Each pole of a 1600 A breaker has a moulded arm that carries its moving contact fingers. A plate on each flank of the arm must take fault forces from pin to pin, past the moulding. Datum: the link pin's centre, y rearward, z up.

- Pins, all held tight in the plate: link pin 16 mm at 0/0, finger pin 10 mm at 32/14, tie pin 8 mm at 6/−36.
- Fault load on one plate: 4.5 kN at the finger pin, 6.8 kN at the link pin; the tie pin takes the difference.
- Across the pole, the arm's flank is 21.4 mm from the middle and the pole's wall 27.5 mm. Above z = 29 mm the arm is wider.
- Alternating current flows right beside it.

Make 18,000 a year.

The shortest way between three pins is a flat plate, so the outline is three round eyes of 28, 22 and 17 mm joined by their common tangents. Its top is at z = 25 mm, below the wider part of the arm.

At 5 mm thick it leaves 1.1 mm to the pole's wall. The weakest place is beside the link pin, where 6 mm stands on each side of the hole: 6.8 kN / (2 x 6 x 5 mm²) = 113 MPa. The pins press on their holes with at most 90 MPa. Stainless 304 yields at about 210 MPa, and being austenitic it carries no flux from the current beside it, as plain steel would.

The plate is blanked. A blanked hole isn't true enough for a press fit, so all three are drilled and reamed in one jig, 0.03 mm under the pins' size. That also keeps both plates of a pole alike, so the pins go in straight.

The part in build123d (millimetres):

```python
"""Carrier plate."""

import math
from functools import cache
from build123d import *

def polar(centre, radius, angle):
    return (centre[0] + radius * math.cos(math.radians(angle)), centre[1] + radius * math.sin(math.radians(angle)))


def heading(a, b):
    return math.degrees(math.atan2(b[1] - a[1], b[0] - a[0]))


def corners(points):
    """Each corner of an outline: its place, its radius, the heading into it and the turn that it makes."""
    for before, here, after in zip([points[-1], *points], points, [*points[1:], points[0]]):
        way = heading(before, here)
        yield here[:2], here[2] if len(here) > 2 else 0, way, (heading(here, after) - way + 180) % 360 - 180


SIDES = (-1, 1)
TIGHT = 0.03  # on a made pin that is pressed in, or off the reamed hole of a dowel
PARTING = 205
FINGER_PIN = 10
FINGER_PIVOT = (231, 207)
CARRIER_EYE = (199, 193)
CARRIER_PLATE_T = 5
CARRIER_TIE = (PARTING, 157)
TIE_PIN = 8
EYE_PIN = 16
CUT = Mode.SUBTRACT
RIGHT = (1, 0, 0)
UP = (0, 0, 1)


def outline(points):
    """A face through corners (u, v) or (u, v, radius)."""
    if sum(turn for *_, turn in corners(points)) < 0:
        points = points[::-1]
    runs = []
    for at, r, way, turn in corners(points):
        half = math.radians(abs(turn) / 2)
        crown = polar(at, r / math.cos(half) - r, way + turn / 2 + math.copysign(90, turn))
        runs.append([polar(at, -r * math.tan(half), way), crown, polar(at, r * math.tan(half), way + turn)] if r else [at])
    edges = []
    for run, following in zip(runs, [*runs[1:], runs[0]]):
        edges += [Edge.make_three_point_arc(*run)] if len(run) > 1 else []
        edges += [Edge.make_line(run[-1], following[0])] if math.dist(run[-1], following[0]) > 1e-6 else []
    return Face(Wire(edges))


def about(centre, height=0):
    """The sketch plane on which centre falls on the piece's origin."""
    return Plane(origin=(-centre[0], -centre[1], height), x_dir=RIGHT, z_dir=UP)


def shape(points, mode=Mode.ADD):
    add(outline(points), mode=mode)


def discs(d, *centres, mode=Mode.ADD):
    with Locations(*centres):
        Circle(d / 2, mode=mode)


def holes(d, *centres):
    discs(d, *centres, mode=CUT)


def limb(a, da, b, db=None, mode=Mode.ADD):
    """Two round ends and their common tangents: a lever's arm, or a slot."""
    db, way = db or da, heading(a, b)
    lean = math.degrees(math.acos((da - db) / 2 / math.dist(a, b)))
    a0, a1, b0, b1 = [polar(c, d / 2, way + s * lean) for c, d in ((a, da), (b, db)) for s in SIDES]
    add(Face(Wire([Edge.make_line(a0, b0), Edge.make_three_point_arc(b0, polar(b, db / 2, way), b1), Edge.make_line(b1, a1),
                   Edge.make_three_point_arc(a1, polar(a, -da / 2, way), a0)])), mode=mode)


@cache
def make_carrier_plate():
    """The two plates of a pole together take a fault's force straight from the finger pin (9 kN) to the link's (13.6 kN). Austenitic, so that they carry no flux.

    Drawn flat, with the link pin's centre at the origin: x is rearward (the brief's y), y is up (its z), and the thickness runs along z, across the pole.
    """
    eyes = [(CARRIER_TIE, 17), (FINGER_PIVOT, 22), (CARRIER_EYE, 28)]
    with BuildPart() as plate:
        with BuildSketch(about(CARRIER_EYE)):
            shape([at for at, _ in eyes])
            for a, b in zip(eyes, [*eyes[1:], eyes[0]]):
                limb(*a, *b)
            for d, (at, _) in zip((TIE_PIN, FINGER_PIN, EYE_PIN), eyes):
                holes(d - TIGHT, at)
        extrude(amount=CARRIER_PLATE_T)
    return plate.part


result = make_carrier_plate()
```
